Two rails carry the lanes of a double-track belt conveyor. This piece joins them, one near each end, and holds up the two inner side profiles of the lanes. Measure from its middle and from the profiles' underside.

- **Rails:** steel tube 50 mm high with 2 mm walls. Their tops are level with the profiles' underside, and their inner faces are 490 mm apart.
- **Profiles:** each has M6 nuts in a slot, 56 mm to either side of the middle. The screws come from below, with washers 14 mm wide.
- **Load:** 300 N down at each profile. An inner profile bears 19 kg of its lane and up to 30 kg of pots. Shared by two of these pieces, that is 240 N; the rest allows for the cabinet.
- **Above:** the belts' lower runs pass 37 mm over the profiles' underside, so nothing may stand up.

It works in a warm, dusty hall. We need 80 a year.

The piece has to hold two rails 490 mm apart and carry 300 N at two points. A length of 50 x 30 x 2 tube in S235 does this. It is sawn to 490 mm, welded between the rails and powder coated with them. At 50 mm high it is flush with the rails above and below.

Each screw bears on the upper wall only, because tightening it across both walls would squeeze the tube. The lower wall therefore has a 15 mm hole, which lets the 14 mm washer through; its edge is broken 0.4 mm. The upper hole is 7.5 mm, so an M6 screw has 0.75 mm to each side for what the welding pulls out of place.

The weakest section is at the screws, 189 mm from the rail. There 300 N x 189 mm on about 2,700 mm³ gives 21 MPa, which is little for this steel.

CAD program (CadQuery, mm):

```python
"""Cross carrier, lying along y. The origin is the tube's centre, so the profiles' underside is at z = 25."""

import cadquery as cq

LANE_W, LANE_GAP = 230, 90
HALF_W = LANE_W + LANE_GAP / 2
SOLE_W = 22
SOLE_SLOT_U = SOLE_W / 2
TUBE_W, TUBE_H, TUBE_WALL, TUBE_R = 30, 50, 2, 3
FRAME_HOLE = 7.5
ACCESS_HOLE = 15
CARRIER_L = 2 * (HALF_W - TUBE_W)
EDGE_BREAK = 0.4  # on cut edges that a hand meets

screws = [(0, s * (LANE_GAP / 2 + SOLE_SLOT_U)) for s in (-1, 1)]

bore = (
    cq.Workplane("XY")
    .box(TUBE_W - 2 * TUBE_WALL, CARRIER_L, TUBE_H - 2 * TUBE_WALL)
    .edges("|Y")
    .fillet(TUBE_R - TUBE_WALL)
)

part = (
    cq.Workplane("XY")
    .box(TUBE_W, CARRIER_L, TUBE_H)
    .edges("|Y")
    .fillet(TUBE_R)
    .cut(bore)
)

part = (
    part.faces("<Z")
    .workplane(origin=(0, 0, 0))
    .pushPoints(screws)
    .cskHole(ACCESS_HOLE, ACCESS_HOLE + 2 * EDGE_BREAK, 90, depth=TUBE_WALL)
    .faces("<Z")
    .workplane(origin=(0, 0, 0))
    .pushPoints(screws)
    .hole(FRAME_HOLE)
)

result = part
```
